Your part is the moving clamp of a screw terminal for 25 mm² wire. Datum: the centre of the back face of a fixed copper tongue, 8 wide and 2.28 thick; sizes in mm.

An M5 x 16 screw bears on the tongue's front. It turns in place and must draw the clamp forward, so that the wire is squeezed against the tongue's back. At 2.5 Nm this takes about 2500 N. Wires are up to 6.9 thick; some terminals hold a flat pin, 7.1 x 2.28, as well.

The wire comes in lengthwise through a hole that reaches 7.2 behind the tongue, or 9.2 where there is a pin. When the clamp is forward, no wire may slip in behind it.

The housing gives 13.4 in width, 11.3 in length and 14.7 behind the tongue, but only 11.7 over a stop in the middle, 1.6 wide; beside the entry there is a pocket 1 deeper, 7 wide. The screw's head starts 16 before the tongue's front.

Indoors, 40 °C. 240,000 a year.

A folded strip gives a closed ring without a weld, so the cage is stamped from 2.28 mm DC01 steel. It is 8.6 mm wide inside and 12.2 mm deep; drawn right back, it leaves 9.4 mm for wire and pin.

Two leaves overlap in front, and the thread runs through both. One leaf would give 2.28 mm of thread; two give 4.6 mm, nearly six turns. The inner leaf's free end bears under the root of the outer one, which helps it to carry the screw's pull.

The back wall bends under the wire. Beside the reliefs 7.07 mm of it runs right across, so 2500 x 8.6 / 8 over 6.1 mm³ gives at least 440 MPa. Soft DC01 would yield; the cage is therefore case-hardened, then zinc plated, and must be tested at full torque.

A tail, 6 mm wide, is folded back from the rear wall and reaches 3.9 mm behind it. With the cage forward, it shuts the entry to a slit under 1 mm.

The part in build123d (millimetres):

```python
"""Cage. Its origin is the centre of the back wall's inner face, 9.4 behind the tongue's back when the cage is drawn right back.

The front is toward -y, and the wire enters from +z.
"""

from build123d import *

LAND = 0.5
SCREW_D = 5
SCREW_L = 16
CAGE_W, CAGE_DEEP, CAGE_L, CAGE_T, CAGE_R = 8.6, 12.2, 11, 2.28, 1.15
LEAF_GAP, LEAF_TIP = 0.05, -3.4  # the inner leaf bears under the outer one's root; together they give 4.6 of thread
GUARD_W = 6
GUARD_L = 3.9
GUARD_ROOT = CAGE_L / 2 - CAGE_T - CAGE_R - LAND
CAGE_X, LEAF_Y = (CAGE_W + CAGE_T) / 2, -CAGE_DEEP - CAGE_T / 2
CAGE_LINE = [(LEAF_TIP, LEAF_Y), (CAGE_X, LEAF_Y), (CAGE_X, CAGE_T / 2), (-CAGE_X, CAGE_T / 2),
             (-CAGE_X, LEAF_Y - CAGE_T - LEAF_GAP), (CAGE_X, LEAF_Y - CAGE_T - LEAF_GAP)]
GUARD_LINE = [(CAGE_T / 2, 0), (CAGE_T / 2, (CAGE_L - CAGE_T) / 2), (CAGE_T + GUARD_L, (CAGE_L - CAGE_T) / 2)]


def at_y(y):
    """Sketch plane (x, z) that extrudes to the front."""
    return Plane.XZ.offset(-y)


def span(u0, u1, v0, v1, mode=Mode.ADD):
    """A rectangle between limits, in the open sketch."""
    with Locations(((u0 + u1) / 2, (v0 + v1) / 2)):
        Rectangle(abs(u1 - u0), abs(v1 - v0), mode=mode)


def bent(plane, line, thickness, radius):
    """The section of a bent strip about its middle line."""
    with BuildSketch(plane) as section:
        with BuildLine():
            FilletPolyline(*line, radius=radius + thickness / 2)
        trace(line_width=thickness)
    return section.sketch


with BuildPart() as cage:
    extrude(bent(Plane.XY, CAGE_LINE, CAGE_T, CAGE_R), CAGE_L / 2, both=True)
    # Wire guard, folded back from the rear wall between two reliefs
    with BuildSketch(Plane.YZ):
        span(-CAGE_R - LAND, CAGE_T, GUARD_ROOT, CAGE_L)
    extrude(amount=CAGE_W, both=True, mode=Mode.SUBTRACT)
    extrude(bent(Plane.YZ, GUARD_LINE, CAGE_T, CAGE_R), GUARD_W / 2, both=True)
    with BuildSketch(at_y(-CAGE_DEEP / 2)):
        Circle(SCREW_D / 2)
    extrude(amount=SCREW_L, mode=Mode.SUBTRACT)

result = cage.part
```
